A natural polypropylene well plate needs a white, laser-markable surface, permanently joined and kept out of the wells. It also shows the plate's orientation.

Datum: plate centre, underside. The plate leaves a ring-shaped channel from z = 42.3 mm to its skirt's top at 43.8 mm: 109.6 × 73.6 mm inside with 2 mm corners, 121.3 × 79.3 mm outside. At the +x, −y corner a recess 1.1 mm deep follows a 6.5 mm, 45° bevel from z = 6.1 mm up into the channel, and wraps 1.1 mm on to both walls. All sides have 1° of draft, open upwards. The channel has no floor: beneath it lie only a ledge about 1 mm wide along the skirt and the tops of the plate's webs and ribs.

Sealing rims at z = 44.1 mm, which take film and lids, must stay highest. Stacked plates, 2 N each, stand on the long sides at x = ±13.5 and ±40.5 mm and the short sides at y = ±13.5 mm. It sees −86 to 100 °C, ethanol, and 121 °C in the autoclave. Yearly need: 1,000,000.

The joint decides the material. White polypropylene with a laser additive shares the plate's base resin, so injected straight into the channel as a second shot it fuses to the walls, with no glue or clips to survive the autoclave. The plate must stay on its core for this shot, as the core's steel closes the channel from below.

I fill the channel flush to 43.8 mm. That makes a frame 1.5 mm thick with a flat top, 5.8 mm wide at the short ends for the code, and leaves the rims 0.3 mm proud. The same shot fills the bevel recess as a 1.1 mm leg, a white stripe that marks the corner.

The one free choice is the gate. A pip on the flat top could lift a film or a lid, so the gate sits in a conical dimple, 3 mm across and 0.5 mm deep, at x = −57.8, y = −36.8 mm. The ring is wide enough there, and the corner is clear of every foot of a stacked plate.

CAD program (CadQuery, mm):

```python
"""Border."""

from math import radians, sqrt, tan
import cadquery as cq

FLANGE_H, CORNER_R = 6.1, 2.2
HEIGHT = 44.1  # to the sealing rims
RIM_PROUD = 0.3  # over the border
SKIRT_L, SKIRT_W, SKIRT_TOP = 124.2, 82.2, HEIGHT - RIM_PROUD
BEVEL = 6.5  # orientation corner beside well H12
EDGE_R = 0.4
WALL, INNER_R = 1.8, 1
DRAFT = 1
COLUMNS, ROWS, PITCH = 12, 8, 9
DECK_MARGIN = 5.3
DECK_R = 2
DECK_UNDER = 42.3
SKIRT_EDGE, LEG_WRAP = 0.8, 1.1
LEG_T = 1.1
DIMPLE_D, DIMPLE_DEPTH = 3, 0.5  # keeps the gate's pip under film and lid
FIELD_L, FIELD_W = (COLUMNS - 1) * PITCH, (ROWS - 1) * PITCH
DECK_L, DECK_W = FIELD_L + 2 * DECK_MARGIN, FIELD_W + 2 * DECK_MARGIN
DIMPLE_AT = (-DECK_L / 2 - DIMPLE_D, -DECK_W / 2)  # in the corner beside well H1, clear of the rib feet in a stack


def lean(height, angle=DRAFT):
    return height * tan(radians(angle))


def skirt_outline(z, inset=0):
    """The skirt's outline at height z, set in by inset."""
    inset += lean(z - FLANGE_H)
    x, y = SKIRT_L / 2 - inset, SKIRT_W / 2 - inset
    cut = BEVEL - inset * (2 - sqrt(2))
    outline = (
        cq.Sketch()
        .polygon([(-x, -y), (x - cut, -y), (x, cut - y), (x, y), (-x, y), (-x, -y)])
        .vertices()
        .fillet(max(CORNER_R - inset, INNER_R))
    )
    return cq.Workplane("XY", origin=(0, 0, z)).placeSketch(outline)


def skirt():
    """The skirt as one solid, without the flange."""
    return (
        skirt_outline(FLANGE_H)
        .extrude(SKIRT_TOP - FLANGE_H, taper=DRAFT)
        .faces(">Z")
        .edges()
        .fillet(EDGE_R)
    )


def border_room():
    """What the first shot leaves free for the second."""
    # Frame around the deck, narrowing downwards from the top
    depth = SKIRT_TOP - DECK_UNDER
    deck = cq.Sketch().rect(DECK_L, DECK_W).vertices().fillet(DECK_R)
    opening = (
        cq.Workplane("XY", origin=(0, 0, SKIRT_TOP))
        .placeSketch(deck)
        .extrude(-depth, taper=-DRAFT)
    )
    frame = skirt_outline(SKIRT_TOP, SKIRT_EDGE).extrude(-depth, taper=DRAFT).cut(opening)

    # Leg, let into the bevel and ending square on both walls; drawn at its wide top end
    x, y = SKIRT_L / 2, -SKIRT_W / 2
    spread = lean(SKIRT_TOP - FLANGE_H)
    reach = BEVEL + LEG_WRAP + spread
    land = LEG_T * sqrt(2) - LEG_WRAP + spread * (sqrt(2) - 1)
    leg = (
        cq.Workplane("XY", origin=(0, 0, SKIRT_TOP))
        .polyline([
            (x - reach, y + land),
            (x - reach, y - WALL),
            (x + WALL, y - WALL),
            (x + WALL, y + reach),
            (x - land, y + reach),
        ])
        .close()
        .extrude(FLANGE_H - SKIRT_TOP, taper=DRAFT)
    )
    return leg.intersect(skirt()).union(frame)


dimple = (
    cq.Workplane("XY", origin=(*DIMPLE_AT, SKIRT_TOP))
    .circle(DIMPLE_D / 2)
    .extrude(-DIMPLE_DEPTH, taper=45)
)

result = border_room().cut(dimple)
```
